Wire antennas on a small quadcopter run in stiff tubes, which keep them away from the propellers. This part fixes one tube under the craft's top plate. Datum: the plate's underside, midway between two posts.

- Tube: 3 mm outside, 38 mm long, on the centre line, close under the plate and parallel to it. It points away from the craft and must not swing sideways.
- Posts: 5 mm across, at x = ±10.
- Sleeves with ribs surround the posts from 4.5 mm below the plate downward, and reach in to x = ±5.
- A radio module ends 8.5 mm from the line through the posts.
- The plate is glass-epoxy and ends 3.6 mm outside the line through the posts.
- Knocks on the tube's free end; sunlight.
- 400 a year, two per craft.

Glue alone would let the holder go on crooked. Its base is 16.6 mm wide, and each end is hollowed to fit round a post with 0.2 mm of play, so the posts set position and direction while the glue cures.

The base is 7 mm long, which ends just inside the plate's edge and gives the tube 7 mm of grip against a knock on the 31 mm that stand out. At 2 mm high it stays above the sleeves. Only a boss 6 mm wide in the middle goes deeper, to 5.8 mm, and it passes between their ribs.

The tube's hole is 3.2 mm across, for a film of glue, with its axis 2.8 mm below the plate. That leaves 1.2 mm of plastic above the tube and 1.4 mm below.

It is printed in ASA on its glued face, which comes out flat and needs no supports.

The part in build123d (millimetres):

```python
"""Antenna holder, drawn upside down: its face at z = 0 lies against the top plate, and z runs down from there. Its forked ends straddle the two posts, between the plate and the sleeves."""

from build123d import *

UP = (Align.CENTER, Align.CENTER, Align.MIN)
POST_X = 10
SLEEVE_BORE = 5.4
AERIAL_D = 3
AERIAL_DROP = 2.8
HOLDER_W, HOLDER_L, HOLDER_H, HOLDER_BOSS_W, HOLDER_PLAY = 16.6, 7, 2, 6, 0.1

with BuildPart() as holder:
    Box(HOLDER_W, HOLDER_L, HOLDER_H, align=UP)
    Box(HOLDER_BOSS_W, HOLDER_L, AERIAL_DROP + HOLDER_BOSS_W / 2, align=UP)
    with GridLocations(2 * POST_X, 0, 2, 1):
        Hole(SLEEVE_BORE / 2)
    with Locations(Plane((0, 0, AERIAL_DROP), z_dir=(0, 1, 0))):
        Hole(AERIAL_D / 2 + HOLDER_PLAY)

result = holder.part
```
